Out of an oil-filled steering actuator comes this rod, which pushes and pulls with up to 800 N over a stroke of 42 mm. Its inner end, the datum, takes a bronze nut with an M10×1 thread 8 mm long. The nut runs on a 6 mm lead screw, which reaches 62 mm into the rod when it is drawn in. The rod slides in a polymer bush and a lip seal, both for 14 mm; drawn in, it is inside the actuator for its first 102 mm, and when it is fully out the bush begins 39.5 mm from the datum. An eye with an M6 shank, 10 mm long in the rod, is held by a lock nut that seats 126.5 mm from the datum. Oil inside and sea outside are both at up to 46 MPa, 28 kPa apart. Eight a year.

The outside runs through a seal into the sea, so the rod is 316, turned to 13.94 mm and smooth from end to end. The lock nut's seat fixes its length at 126.5 mm.

The screw needs room, so a 9 mm bore runs 65 mm deep and leaves 3 mm past the screw's tip. Its mouth is threaded M10×1 for 10 mm. Here the wall is thinnest, and 800 N on 74 mm² is only 11 MPa. The outer end stays solid round a blind M6 thread 12 mm deep, so oil can't leak out past the eye.

The moving screw changes the volume inside the bore. A 2 mm vent, 14 mm from the inner end, lets that oil in and out. It stays short of the guide bush at full stroke.

The part in build123d (millimetres):

```python
"""Actuator rod. Its inner end, the datum, lies at z = 123.5, and z runs from there toward the eye."""

from functools import cache
from build123d import *

SLIP = 0.06
LEAD_IN = 0.5
STROKE_IN = 17.5
ROD_D = 14
ROD_END = 250
NUT_Z = 115.5
NUT_L = 8
LEAD_END = 168
ROD_VENT = 2
PITCH = {3: 0.5, 4: 0.7, 5: 0.8, 6: 1, 8: 1.25, 10: 1, 12: 1.5, 16: 1.5}
UP = (0, 0, 1)
DOWN = (0, 0, -1)
FAR = (0, 1, 0)


def seat(at, way=UP, along=None):
    """A place on a face; its z points out of the face."""
    return Plane(origin=at, z_dir=way, x_dir=along).location


def profile(*points, plane=Plane.XZ):
    """A closed outline; a third number chamfers that corner."""
    corners = []
    for k, point in enumerate(points):
        here = Vector(*point[:2])
        ends = [Vector(*points[(k + step) % len(points)][:2]) for step in (-1, 1)]
        corners += [here + (end - here).normalized() * point[2] for end in ends] if len(point) > 2 else [here]
    face = Face(Wire.make_polygon(corners))
    return plane * (face if face.normal_at().Z > 0 else -face)


def annulus(bore, outside, z0, z1, edge=0):
    """The section of a plain ring or, with no bore, a disc."""
    corner = (edge,) if edge else ()
    return profile((bore / 2, z0), (outside / 2, z0, *corner), (outside / 2, z1, *corner), (bore / 2, z1))


def cut_round(seats, *points):
    with Locations(*seats):
        add(Solid.revolve(profile(*points), 360, Axis.Z), mode=Mode.SUBTRACT)


def bore(seats, d, depth, start=-1):
    """A plain hole between two depths under each seat."""
    cut_round(seats, (0, -start), (d / 2, -start), (d / 2, -depth), (0, -depth))


def tap(seats, size, depth, start=0):
    """A blind thread that begins `start` under each seat, with the tap drill's run-out."""
    core, end = (size - PITCH[size]) / 2, -start - depth
    floor = end - 2 * PITCH[size]
    cut_round(seats, (0, 0.5 - start), (size / 2, 0.5 - start), (size / 2, end), (core, end), (core, floor), (0, floor - 0.6 * core))


@cache
def make_actuator_rod():
    start = NUT_Z + NUT_L
    with BuildPart() as rod:
        revolve(annulus(0, ROD_D - SLIP, start, ROD_END, LEAD_IN))
        bore([seat((0, 0, start), DOWN)], 10 - PITCH[10], LEAD_END + STROKE_IN + 3 - start)
        bore([seat((0, 0, start), DOWN)], 10, 10)
        bore([seat((0, ROD_D / 2, start + 14), FAR)], ROD_VENT, ROD_D / 2)
        tap([seat((0, 0, ROD_END))], 6, 12)
    return rod.part


result = make_actuator_rod()
```
